Two cable bundles, 21 and 15.5 mm thick, rise through the hollow base axis of a robot and must be gripped at the top, where they are twisted by 170° each way as the robot turns. The grip is mounted on an upright steel plate, 70 mm wide, with two M6 screws 56 mm apart; from the middle between the screws, the thick bundle's centre lies 9 mm to one side and the thin one's 13 mm to the other. Design the half that is needed on each side of the bundles, 4,000 a year, so that it doesn't chafe their sleeves in years of twisting.

Both halves can be one piece if the bundles' centres lie in the joint plane. Turned over about its long axis, the second half then matches the first, and only one part is stocked.

Acetal is smooth, but plain half-rounds would end in sharp edges, just where the bundles twist, and these would chafe the sleeves. Both ends of each half-round therefore have a 1.5 mm radius. Apart from these radii the profile is constant, so I cut it from 18 mm plate, round the half-rounds' ends with a radius cutter and drill the screw holes in a jig; a mould isn't needed for so plain a shape.

The half is 70 mm long, like the plate, and 19.5 high, which leaves 9.5 mm of material over the larger half-round. Between the two half-rounds 3.8 mm remain, of which the radii leave 0.8 at the ends, and at least 3.9 between them and the 6.6 mm screw holes. The holes go right through, so that long screws and nuts draw plate and both halves together and no thread has to hold in plastic. The outer corners have a 2 mm radius.

The half-rounds are just as wide as the bundles. With their centres in the joint face, two halves that meet wouldn't squeeze the bundles, which could then turn in the grip. So the joint face stops 0.5 mm short of the half-rounds' centres, and a closed pair squeezes each bundle by 1 mm.

The model, in CadQuery:

```python
"""Deck clamp."""

import cadquery as cq

CLEAR = {3: 3.4, 4: 4.5, 5: 5.5, 6: 6.6, 8: 9, 10: 11, 12: 13.5}  # ISO 273
CLAMP_BORE = 15.5
CLAMP_W = 18

DECK_CLAMP_L = 70
DECK_CLAMP_H = 20  # from the half-rounds' centres
SQUEEZE, MOUTH_R = 1, 1.5  # of each bundle once the halves meet; radius at the half-rounds' ends
DECK_BORES, DECK_CLAMP_HOLES = [(-9, 21), (13, CLAMP_BORE)], [(0, -28), (0, 28)]

clamp = (
    cq.Workplane("XY")
    .box(CLAMP_W, DECK_CLAMP_L, DECK_CLAMP_H, centered=(True, True, False))
    .edges("|X and >Z")
    .fillet(2)
)
for v, d in DECK_BORES:
    clamp = clamp.cut(cq.Workplane("YZ").center(v, 0).circle(d / 2).extrude(CLAMP_W, both=True))

# the half-rounds' ends, not the outer corners
clamp = clamp.edges().filter(lambda e: e.geomType() == "CIRCLE" and e.radius() > 5).fillet(MOUTH_R)

# joint face
clamp = clamp.cut(cq.Workplane("XY").box(2 * CLAMP_W, 2 * DECK_CLAMP_L, SQUEEZE))

screws = cq.Workplane("XY").pushPoints(DECK_CLAMP_HOLES).circle(CLEAR[6] / 2).extrude(DECK_CLAMP_H + 1)

result = clamp.cut(screws)
```
